This is the insulating body of a plug-in circuit board for a school robot, 6,000 a year. Datum: the middle of its underside.

Eleven metal contact strips stand on the underside plane, side by side at 2.54 mm. Each is 1.8 mm wide, 12.8 mm long and 5.4 mm high, and has five contacts at 2.54 mm. The contacts' mouths are 0.89 mm wide at the top; the thickest wire spreads the lips to about 1.8 mm overall. The strips go in from below, and a glued film then closes the underside.

From above come leads of 0.4 to 0.7 mm and 0.64 mm square pins, reaching 6.5 mm below the top face. They must not touch the strips' floors, 0.25 mm thick.

The long rear side rests against a flat battery face. Two upright straps, 3 mm wide and 1 mm thick, run up that face 15 mm to each side of the middle. Sensor leads limit the length to 32 mm.

Fifty-five holes over eleven narrow slots call for moulding. Everything opens straight up or down, so a plain two-plate mould parted at the underside makes it, with 0.5 degrees of draft on slots and sides.

The slots are 1.94 mm wide, which lets the strips slip in and gives the spread lips room. That leaves walls of only 0.6 mm, so I choose PA6, which flows into them more readily than ABS. The slots are 5.6 mm deep, just over the strip's height, under a 2.4 mm skin.

Each hole has a 1.5 mm cone to find it by and a 0.8 mm square throat, narrower than the contact's 0.89 mm mouth, to guide the lead between the lips. At 8 mm high, the body keeps a 6.5 mm pin 1.5 mm above the underside.

The outline is 30 x 20 mm. Notches of 2.7 x 1.8 mm clear the straps; all four corners have them, so the board fits either way round. Two long pockets core the thick sides to 1.1 mm walls.

CAD program (build123d, mm):

```python
"""Board body. The origin is the middle of its top face; the underside, the brief's datum, lies at z = -8."""

from build123d import *

PITCH, ROWS, COLUMNS = 2.54, 11, 5
BOARD_L, BOARD_W, BOARD_H, BOARD_DRAFT = 30, 20, 8, 0.5
NOTCH_L, NOTCH_W, BOARD_CORNER = 2.7, 1.8, 0.5
BOARD_EDGE, HOLE_MOUTH = 0.2, 1.5
BOARD_SKIN, THROAT_W, THROAT_R = 2.4, 0.8, 0.2
SLOT_WALL = 0.6  # between two slots: nylon fills it more readily than ABS
SLOT_L, SLOT_T, SLOT_R, SLOT_ROOF_R = 13.4, PITCH - SLOT_WALL, 0.3, 0.2  # a 0.7 wire spreads the lips just to the walls
CORING_W, CORING_WALL = 1.1, 1.1
DOWN = (Align.CENTER, Align.CENTER, Align.MAX)


def board_outline():
    with BuildSketch() as outline:
        Rectangle(BOARD_L, BOARD_W - 2 * NOTCH_W)
        Rectangle(BOARD_L - 2 * NOTCH_L, BOARD_W)
        fillet(outline.vertices(), BOARD_CORNER)
    return outline.sketch


def board_blank():
    with BuildPart() as blank:
        with BuildSketch(Plane.XY.offset(-BOARD_H)):
            add(board_outline())
        extrude(amount=BOARD_H)
        draft(blank.faces().filter_by(Axis.Z, reverse=True), Plane.XY.offset(-BOARD_H), BOARD_DRAFT)
        chamfer(blank.faces().sort_by(Axis.Z)[-1].edges(), BOARD_EDGE)
    return blank.part


def board_pockets():
    """The strips' slots and the coring of the thick walls, all open downward."""
    with BuildPart() as pockets:
        with BuildSketch(Plane.XY.offset(-BOARD_H)):
            with GridLocations(PITCH, 0, ROWS, 1):
                RectangleRounded(SLOT_T, SLOT_L, SLOT_R)
        extrude(amount=BOARD_H - BOARD_SKIN, taper=BOARD_DRAFT)
        with BuildSketch(Plane.XY.offset(-BOARD_H)):
            with GridLocations(0, BOARD_W - 2 * CORING_WALL - CORING_W, 1, 2):
                RectangleRounded(BOARD_L - 2 * (NOTCH_L + CORING_WALL), CORING_W, SLOT_R)
        extrude(amount=BOARD_H - CORING_WALL, taper=BOARD_DRAFT)
        fillet([edge for roofs in pockets.faces().filter_by(Axis.Z).group_by(Axis.Z)[1:] for edge in roofs.edges()], SLOT_ROOF_R)
    return pockets.part


with BuildPart() as body:
    add(board_blank())
    add(board_pockets(), mode=Mode.SUBTRACT)
    with BuildSketch():
        with GridLocations(PITCH, PITCH, ROWS, COLUMNS):
            RectangleRounded(THROAT_W, THROAT_W, THROAT_R)
    extrude(amount=-BOARD_SKIN, mode=Mode.SUBTRACT)
    with GridLocations(PITCH, PITCH, ROWS, COLUMNS):
        Cone(0, HOLE_MOUTH / 2, HOLE_MOUTH / 2, align=DOWN, mode=Mode.SUBTRACT)

result = body.part
```
